Grass, sticks and roots must be kept off the top of a mower's spinning disc by this cover, which is fixed under the motor's carrier and moves with it. Measured down from the carrier's flat underside, the disc's highest points are at 11 mm and its blades sweep a 180 mm circle at 23.4 to 24 mm; a 44 mm hub is already on the shaft when the cover goes on, and six screw holes lie on a 61 mm circle. The cover also clamps a bellows' rubber foot, a ring of 69 mm inside and 83 mm outside diameter and 1.9 mm thick, by about a fifth against that underside, which is 76 mm across; fixed ribs leave 200 mm across, and a root may push its edge with 150 N.

Wet grass and knocks call for a tough plastic that takes up no water, so I mould it in glass-filled polypropylene with a 2.5 mm wall.

The rim's radius is 98 mm, 8 mm beyond the blade tips and just inside the fixed ribs. It ends 20 mm below the carrier, 3.4 mm above the blades. A root that stands higher than that meets the rim before the disc. An 8 mm radius joins rim and roof.

The roof lies 1.5 mm below the carrier, and a pad 68 mm across rises from it to bear on the carrier. The screws therefore pull plastic against plastic, while the bellows' foot outside the pad is squeezed from 1.9 to 1.5 mm over the 3.5 mm of its width that lie under the carrier, however hard they are tightened. The 47 mm hole in the middle passes over the 44 mm hub.

The model, in CadQuery:

```python
"""Shield, drawn about the disc's axis. z points up from the ground, with the cutter at its highest; the carrier's underside is at z = 84."""

import math
import cadquery as cq

DRAFT = 1.0  # degrees, on moulded walls
SHIELD_R, SHIELD_Z = 98, (64, 82.5)
CUP_Z = (84, 169)
CUP_SCREW_R = 30.5
PANEL_SCREW = (3.5, 13)
CLEAR = {4.2: 4.8, 3.5: 4.0, 2.9: 3.4}


def tan(degrees):
    return math.tan(math.radians(degrees))


def post(root, tip, d, draft=DRAFT):
    """A round boss, or a core pin, that is d across at its tip and wider at its root."""
    high = tip - root
    return cq.Workplane("XY", origin=(0, 0, root)).circle(d / 2 + high * tan(draft)).extrude(high, taper=draft)


def shield_body(wall=0.0):
    low, top = SHIELD_Z
    return (
        cq.Workplane("XZ")
        .polyline([(0, low - wall), (SHIELD_R - wall, low - wall), (SHIELD_R - wall - 2, top - wall), (0, top - wall)])
        .close()
        .revolve(360, (0, 0, 0), (0, 1, 0))
        .faces(">Z")
        .edges()
        .fillet(8 - wall)
    )


shield = (
    shield_body()
    .union(post(SHIELD_Z[1] - 1, CUP_Z[0], 2 * CUP_SCREW_R + 7.4))
    .cut(shield_body(2.5))
    .cut(post(SHIELD_Z[0], CUP_Z[0] + 1, 47))
    .faces(">Z")
    .workplane(origin=(0, 0, CUP_Z[0]))
    .polarArray(CUP_SCREW_R, 0, 360, 6)
    .hole(CLEAR[PANEL_SCREW[0]])
)

result = shield
```
